- Hand lever that pulls a drone's folding arm shut and stays shut in flight.
- Datum: the lever's 6 mm pivot pin; x outward along the arm, y toward the arm.
- The pivot pin is carried by two ears at least 13 mm apart. They stand on a 57.2 mm sleeve round the arm, whose near side is at y = 14.4 and which ends at x = 10.
- A second 6 mm pin at x = 22, y = 4 carries two hooks. Their inner faces are 26.4 mm apart, with a 0.5 mm spring washer inside each.
- Shut, the lever must rest on the arm, a 50 mm tube whose near side is at y = 18.
- The hooks pull with 2 kN, along a line 2.4 mm on the arm's side of the pivot.
- It swings 49° away from the arm, worked by a gloved hand with about 90 N.
- Outdoors, washed daily, often knocked.
- Quantity: 80,000 a year.

A bent sheet lever would be cheaper, but it would need separate spacers to carry the hooks. A forging in 6061-T6 has its hook boss in one piece, stands knocks, and pays for its dies at 80,000 a year. It splits on its middle plane with 5° draft, and only the two pin holes are reamed and the boss's ends faced. Sharp rims on its faces or a sharp foot on the boss couldn't be forged soundly, so they have radii of 1.5 mm and 2 mm. Side by side these take 3.2 mm, but on the arm's side a straight edge at y = 13 would leave only 1 mm beside the boss. So the body swells there to y = 16, still about 2 mm clear of tube and sleeve.

The body is 12 mm thick, to run between ears 13 mm apart. Round the hook pin a 15 mm boss is 25.2 mm long, which fills the space between the washers but for 0.2 mm. A forging's thickness varies by more than that, so the boss's ends must be faced. lever_forging() draws the boss at its finished length: the dies must add 0.5 mm at each end.

The tip is 99 mm from the pivot. The hooks' pull holds the lever shut with 2000 x 2.4 = 4.8 N·m, about 48 N at the tip, and stretching the hooks past centre adds to that. A pad at x = 64 meets the tube and sets the shut position. At 49° the heel behind the pivot meets the sleeve and ends the swing.

Beyond it the handle steps away, leaving about 20 mm for fingers. There it is 8 mm deep, and 90 N gives roughly 20 MPa. Anodising protects it.

The model, in CadQuery:

```python
"""Lock lever, drawn in the arm's axes: y = 0 is the arm's centre line, and the brief's datum, the pivot pin, is at x = 94, y = -43."""

from math import radians, tan
import cadquery as cq

TUBE_D = 50
LEVER_PIN = (94, -43)
HOOK_PIN = (116, -39)
HOOK_Z = 13.2
LEVER_HALF = 6
PIN_BORE = 6.1
LEVER_REST = (158, -TUBE_D / 2)


def lean(angle):
    return tan(radians(angle))


def outline(points):
    """A polygon; a third number rounds that corner."""
    corners = [p[:2] for p in points]
    sketch = cq.Sketch().polygon([*corners, corners[0]])
    for p in points:
        if len(p) > 2:
            corner = cq.selectors.NearestToPointSelector((p[0], p[1], 0))
            sketch = sketch.vertices(corner).fillet(p[2]).reset()
    return sketch


def rooted_boss(at, d, height, draft, r):
    """A round boss of diameter d at its foot, narrowing by the draft and blended into the wall it stands on."""
    skirt = d / 2 + r + 0.1
    profile = outline([(0, -r), (skirt, -r), (skirt, 0), (d / 2, 0, r), (d / 2 - height * lean(draft), height), (0, height)])
    return cq.Workplane("XZ", origin=at).placeSketch(profile).revolve(360, (0, 0), (0, 1))


def lever_forging():
    """The body swells toward the arm beside the boss, so that the radii of its rim and of the boss's foot fit side by side."""
    side_view = outline([(86, -51, 6), (77, -38, 2.5), (99, -33, 12), (112, -27, 8), (148, -30, 3),
                         (LEVER_REST[0] - 5, LEVER_REST[1], 2.5), (LEVER_REST[0] + 5, LEVER_REST[1], 2.5),
                         (166, -46, 8), (192, -45, 3), (193, -53, 3), (162, -56, 12), (148, -46, 10), (122, -53, 12)])
    return (
        cq.Workplane("XY")
        .placeSketch(side_view)
        .extrude(LEVER_HALF, taper=5)
        .faces(">Z")
        .edges()
        .fillet(1.5)
        .union(rooted_boss((*HOOK_PIN, LEVER_HALF), 15, HOOK_Z - 0.6 - LEVER_HALF, 5, 2))
        .mirror("XY", union=True)
    )


pin_bores = (
    cq.Workplane("XY")
    .pushPoints([LEVER_PIN, HOOK_PIN])
    .circle(PIN_BORE / 2)
    .extrude(HOOK_Z, both=True)
)

result = lever_forging().cut(pin_bores)
```
